Under the tail of a toy aeroplane's wooden stick, something must hold the rear end of a rubber motor, a loop of strip 3.2 mm wide and 1 mm thick that pulls forward with 5 N when wound and 12 N when overwound. It mounts in a hole 1.1 mm in diameter and 4.8 mm deep in the underside, which drops away forward at 2 degrees; the rubber has to run clear of the wood, and a child must be able to slip the loop on and off. The yearly quantity is 50,000.

A pull below the wood tries to lever the mounting out of a shallow hole. The hook is bent from 1.0 mm spring wire on a wire former: a 4.5 mm leg glued in the hole, a crown that touches the underside 6.6 mm ahead, and a hook of 4 mm radius.

The rubber pulls 4.7 mm below the underside, so 12 N gives 57 N mm. The crown takes this as 8.6 N against the wood, and the leg sees the same 8.6 N as a straight pull, besides the 12 N forward. Over 14 mm² of glue that is 0.6 MPa. In the wire, 12 N on the 4 mm lever to the crown gives 490 MPa, well within spring wire.

The hook opens to the rear, away from the pull, with a mouth of about 3 mm for the 1 mm strip.

The model, in CadQuery:

```python
"""Rear hook."""

from math import cos, radians, sin
import cadquery as cq

HOOK_DEPTH = 4.5
HOOK_D, HOOK_BEND_R, HOOK_R, HOOK_RISE = 1, 2, 4, 20
HOOK_CROWN = 2.7


def bent_path(start, heading, steps):
    """A wire's centre line in the XZ plane. A step is a straight length, or (angle, radius)."""
    path = cq.Workplane("XZ").moveTo(*start)
    for step in steps:
        if isinstance(step, tuple):
            angle, radius = step
            chord = 2 * radius * abs(sin(radians(angle / 2)))
            toward = radians(heading + angle / 2)
            path = path.tangentArcPoint((chord * cos(toward), chord * sin(toward)))
            heading += angle
        else:
            path = path.polarLine(step, heading)
    return path.wire()


def hook_path():
    """The leg stands in the stick, the crown bears on its underside, and the hook opens to the rear."""
    return bent_path(
        (0, HOOK_DEPTH),
        270,
        [HOOK_DEPTH, (90 + HOOK_RISE, HOOK_BEND_R), HOOK_CROWN, (-HOOK_RISE - 90 - 135, HOOK_R), 2 * HOOK_D],
    )


path = hook_path()
diameter = HOOK_D

result = cq.Workplane("XY", origin=(0, 0, HOOK_DEPTH)).circle(diameter / 2).sweep(path)
```
